The spring balancer of a robot arm pulls on the arm through this pin, with 15 to 28 kN, while the joint swings at every cycle. Measure from the outer face of the arm's lug, a milled disc of 96 mm with three M6 threads on a 68 mm circle. The lug is bored 42 mm to a depth of 72, then 40 mm from there to 90 and again from 144 to 168. Between these walls sits the balancer's eye, from 92 to 142, with a bronze bush of 40 mm bore. The bush has grease grooves at 108 and 126 mm. Grease must reach it from outside without dismantling, in a dusty hall. The pin must not turn in the arm, and goes in from the outer face. Make 200 a year.

One pin has to bridge two walls and be a bearing journal between them. It is turned from C45, with a 39.96 mm shank that leaves 0.04 mm of play in the 40 mm bores. The shank is induction-hardened and ground, because the bronze bush rubs on it.

With 28 kN spread over the eye, the bending moment is about 350 N m, which gives 56 MPa in the shank. The bush sees 28,000 / (40 × 50) = 14 MPa.

The shank is 167 mm long, so it fills the far wall and stays 1 mm inside it. A 94 × 8 mm head with three countersunk screw holes lies on the lug and stops the pin turning or creeping out.

An 8.5 mm passage runs down the axis from an M10 thread for a nipple. A 3 mm cross hole leaves it 108 mm below the head, exactly at the bush's first groove. Chamfers of 1 mm lead the pin in.

The model, in build123d:

```python
"""Rod pin."""

import math
from typing import NamedTuple
from build123d import *

CUT = Mode.SUBTRACT
PITCH = {3: 0.5, 4: 0.7, 5: 0.8, 6: 1, 8: 1.25, 10: 1.5, 12: 1.75, 16: 2, 20: 2.5, 22: 1.5, 33: 2}
CORE = {3: 2.5, 4: 3.3, 5: 4.2, 6: 5, 8: 6.8, 10: 8.5, 12: 10.2, 16: 14, 20: 17.5, 22: 20.5, 33: 31}
CLEAR = {3: 3.4, 4: 4.5, 5: 5.5, 6: 6.6, 8: 9, 10: 11, 12: 13.5, 16: 17.5, 20: 24}
HEAD = {3: 5.5, 4: 7, 5: 8.5, 6: 10, 8: 13, 10: 16, 12: 18, 16: 24, 20: 30}
WAYS = {"+x": ((0, 1, 0), (1, 0, 0)), "-x": ((0, 1, 0), (-1, 0, 0)), "+y": ((0, 0, 1), (0, 1, 0)),
        "-y": ((1, 0, 0), (0, -1, 0)), "+z": ((1, 0, 0), (0, 0, 1)), "-z": ((1, 0, 0), (0, 0, -1))}


def facing(way, x=0, y=0, z=0):
    """A frame at a point, with its z the given way."""
    return Plane((x, y, z), *WAYS[way]).location


def polar(radius, angle, centre=(0, 0)):
    return centre[0] + radius * math.cos(math.radians(angle)), centre[1] + radius * math.sin(math.radians(angle))


def ring(radius, count, first=0):
    return [polar(radius, first + 360 * k / count) for k in range(count)]


class Holes(NamedTuple):
    """Like holes that start in the plane of a frame and run along its -z."""
    frame: Location
    spots: list
    d: float
    depth: float
    through: bool = True
    thread: int = 0
    thread_depth: float = 0
    counterbore: tuple = ()
    countersink: float = 0
    reamed: bool = False

    def mouths(self):
        return [self.frame * Pos(*spot) for spot in self.spots]

    def moved(self, place):
        return self._replace(frame=place * self.frame)


def tapped(frame, size, depth, through=False, spots=((0, 0),)):
    return Holes(frame, spots, CORE[size], depth if through else depth + math.ceil(2 * PITCH[size]), through, size, depth)


def port(frame, size, depth):
    """A grease passage, tapped at its mouth."""
    return Holes(frame, [(0, 0)], CORE[size], depth, True, size, 1.5 * size + 2)


class Bolts(NamedTuple):
    """A screwed joint: the frame lies in the joint's face, its z toward the heads; grip is the metal under a head and its washer."""
    frame: Location
    spots: list
    size: int
    length: float
    grip: float
    washer: float = 0

    def clear(self, sunk=0, countersunk=False):
        return Holes(self.frame * Pos(0, 0, self.grip + sunk), self.spots, CLEAR[self.size], self.grip + sunk,
                     counterbore=(HEAD[self.size] + 2, sunk) if sunk else (), countersink=2.24 * self.size * countersunk)

    def taps(self, through=0):
        depth = through or math.ceil(self.length - self.grip - self.washer + 1.6 * PITCH[self.size])
        return tapped(self.frame, self.size, depth, bool(through), self.spots)

    def heads(self, *places):
        return [place * self.frame * Pos(*spot, self.grip + self.washer) for place in places for spot in self.spots]


LEAD = 1
FIT = 0.04
CAN_Y = 155
PIN_D, PIN_HEAD_D, PIN_HEAD_T = 40, 94, 8
PIN_BOLTS = Bolts(Pos(), ring(34, 3), 6, 20, PIN_HEAD_T)
ARM_INNER_Y = 104
LUG_Y = 272


def outline(points):
    """A face from its corners; a third number is the corner's radius."""
    ends = []
    for before, here, after in zip(points[-1:] + points[:-1], points, points[1:] + points[:1]):
        p = Vector(*here[:2])
        if len(here) < 3:
            ends.append((p, p))
            continue
        a, b = (Vector(*before[:2]) - p).normalized(), (Vector(*after[:2]) - p).normalized()
        half = math.acos(a.dot(b)) / 2
        run = here[2] / math.tan(half)
        ends.append((p + a * run, p + (a + b).normalized() * (here[2] / math.sin(half) - here[2]), p + b * run))
    return joined(ends)


def joined(ends):
    """A face from points and three-point arcs, with straight lines between them."""
    edges = []
    for here, after in zip(ends, ends[1:] + ends[:1]):
        if len(here) == 3:
            edges.append(Edge.make_three_point_arc(*here))
        if (after[0] - here[-1]).length > 1e-6:
            edges.append(Edge.make_line(here[-1], after[0]))
    face = Face(Wire(edges))
    return face if face.normal_at().Z > 0 else joined([part[::-1] for part in ends[::-1]])


def spin(profile, mode=Mode.ADD, at=Pos()):
    """Revolves corners (radius, z) about the z of a frame."""
    revolve(outline(profile).moved(at * facing("-y")), Axis(at.position, toward(at)), mode=mode)


def stepped(outside, inside=(), lead=0.5):
    """A turned profile from (diameter, from, to) steps, with lead-in chamfers at the ends."""
    def side(steps, way):
        points = [(d / 2, z) for d, *ends in steps for z in ends]
        (r0, z0), (r1, z1) = points[0], points[-1]
        first = [(r0 + way * lead, z0), (r0, z0 + lead)] if r0 and lead else points[:1]
        last = [(r1, z1 - lead), (r1 + way * lead, z1)] if r1 and lead else points[-1:]
        return first + points[1:-1] + last
    return side(outside, -1) + side(inside or [(0, outside[0][1], outside[-1][2])], 1)[::-1]


def drill(*patterns):
    cutters = []
    for holes in patterns:
        r, deep = (holes.thread or holes.d) / 2, holes.thread_depth or holes.depth
        if holes.counterbore:
            wide, sunk = holes.counterbore
            profile = [(wide / 2, 0), (wide / 2, -sunk), (r, -sunk)]
        elif holes.countersink:
            profile = [(holes.countersink / 2, 0), (r, r - holes.countersink / 2)]
        else:
            profile = [(r, 0)]
        profile += [(r, -deep)] + [(holes.d / 2, -deep), (holes.d / 2, -holes.depth)] * (deep < holes.depth)
        cutter = Solid.revolve(outline([(0, 0), *profile, (0, -holes.depth)]).moved(facing("-y")), 360, Axis.Z)
        cutters += [cutter.moved(mouth) for mouth in holes.mouths()]
    add(cutters, mode=CUT)


def toward(frame, x=0, y=0, z=1):
    return list((frame * Pos(x, y, z)).position - frame.position)


def turned(profile, *holes):
    with BuildPart() as piece:
        spin(profile)
        if holes:
            drill(*holes)
    return piece.part


EYE_FEED = 9  # the eye's bush has a groove this far to either side of its middle, so that it goes in either way round
PIN_HOLES = PIN_BOLTS.clear(countersunk=True)
ROD_PIN = (LUG_Y - ARM_INNER_Y - 1, LUG_Y - CAN_Y - EYE_FEED)


def pin_holes(feed):
    """The screws' holes, and the grease way from a nipple in the head to the bush's groove."""
    way = port(Pos(0, 0, PIN_HEAD_T), 10, PIN_HEAD_T + feed + 2)._replace(through=False)
    return [PIN_HOLES, way, Holes(facing("+x", PIN_D / 2, 0, -feed), [(0, 0)], 3, PIN_D / 2)]


def flanged_pin(length, feed):
    """Its shank is induction-hardened and ground."""
    return turned(stepped([(PIN_D - FIT, -length, 0), (PIN_HEAD_D, 0, PIN_HEAD_T)], lead=LEAD), *pin_holes(feed) if feed else ())


result = flanged_pin(*ROD_PIN)
```
